A disinfection robot's round tower sinks into a shaft in its body. In front of the shaft, the top of the body needs a closing plate that technicians can take off.

Datum: the tower's axis, x forward.
- The shaft's thin wall has an outside radius of 157 mm. A rubber switching edge sits on it and covers the top out to radius 160.
- The edge's plug, 13 mm wide, passes down beside the wall out to radius 170.5, at 25° to the right of straight ahead.
- The body covers leave an opening 315.8 mm wide that ends at x = 201.6, with front corners rounded up to 25 mm. Behind x = 12 they follow the shaft wall, 0.9 mm off it at the sides and 4.8 mm at the rear.
- Two pillars with M4 threads stand at x = 180, y = ±95, their tops 3 mm below the covers' rim.
- It is wiped with disinfectant and carries no load.
- 60 a year.

This is a flat closing piece without load, so I rout it from 3 mm ASA sheet, which brings its top level with the covers' rim. A laser would melt and brown the edge, and ASA gives off hydrogen cyanide as it burns. No tool is needed for 60 a year.

The outline is 314 mm wide and ends at x = 201, which leaves 0.9 mm to the covers at the sides and 0.6 mm in front. The front corners have a radius of 26 mm to clear theirs. The bore has a radius of 157.5 mm: 0.5 mm off the shaft wall, and hidden under the rubber edge, which reaches 160.

Toward the rear the plate narrows to two horns between wall and cover. I stop them at x = 34, where they are still 3.2 mm wide; farther back they would run out to a point. This leaves a slit on each side between the rubber edge and the cover, about 1.5 mm wide at the horn's end and closed at x = 26. Horns that stopped at x = 48 would be sturdier, with ends 7 mm wide, but would leave the slit 5.3 mm wide.

A 14 mm notch out to radius 171 lets the edge's plug through with 0.5 mm to spare. Two 4.5 mm holes take M4 screws into the pillars.

The model, in build123d:

```python
"""Rim plate."""

from build123d import *

WALL = 3
SEAM = 0.5
FRONT_SEAM = 201
RIM_R = 161
SHAFT_R = 156
LINER_T = 1
EDGE_LEAD = -25
TOWER_R = 150
ADD = Mode.ADD
CUT = Mode.SUBTRACT
TOP = Plane.XY
SIDE = Plane.XZ  # sketches in (x, z); the features below measure along +y
FAR = 1600


def outline(*corners):
    """A sketch through corners (u, v), or (u, v, radius) where they are rounded."""
    with BuildSketch() as sketch:
        with BuildLine():
            Polyline(*[c[:2] for c in corners], close=True)
        make_face()
        for u, v, radius in (c for c in corners if len(c) > 2 and c[2]):
            fillet(sketch.vertices().sort_by_distance((u, v, 0))[0], radius)
    return sketch.face()


def frame(u0, u1, v0, v1, radius=0):
    return outline((u0, v0, radius), (u1, v0, radius), (u1, v1, radius), (u0, v1, radius))


def level(on, at):
    return on.offset(-at if on is SIDE else at)


def prism(sketch, start, end, on=TOP, mode=ADD):
    """Extrudes a sketch from start to end along the plane's axis."""
    way = level(on, end).origin - level(on, start).origin
    extrude(level(on, start) * sketch, amount=way.length, dir=way.normalized(), mode=mode)


def rods(points, diameter, start, end, on=TOP, mode=ADD):
    with Locations(*[level(on, (start + end) / 2).location * Pos(*p) for p in points]):
        Cylinder(diameter / 2, abs(end - start), mode=mode)


def holes(points, diameter, start=-FAR, end=FAR, on=TOP):
    rods(points, diameter, start, end, on, CUT)


CENTRE = [(0, 0)]


def both(points):
    return [(x, side * y) for side in (1, -1) for x, y in points]


RIM_SCREWS = both([(180, 95)])

with BuildPart() as part:
    half = RIM_R - WALL - 1
    prism(outline((34, -half), (FRONT_SEAM, -half, 26), (FRONT_SEAM, half, 26), (34, half)), 0, WALL)
    holes(CENTRE, 2 * (SHAFT_R + LINER_T + SEAM))
    holes(RIM_SCREWS, 4.5)
    prism(Rot(0, 0, EDGE_LEAD) * frame(TOWER_R, RIM_R + 10, -7, 7, 1), 0, WALL, mode=CUT)

result = part.part
```
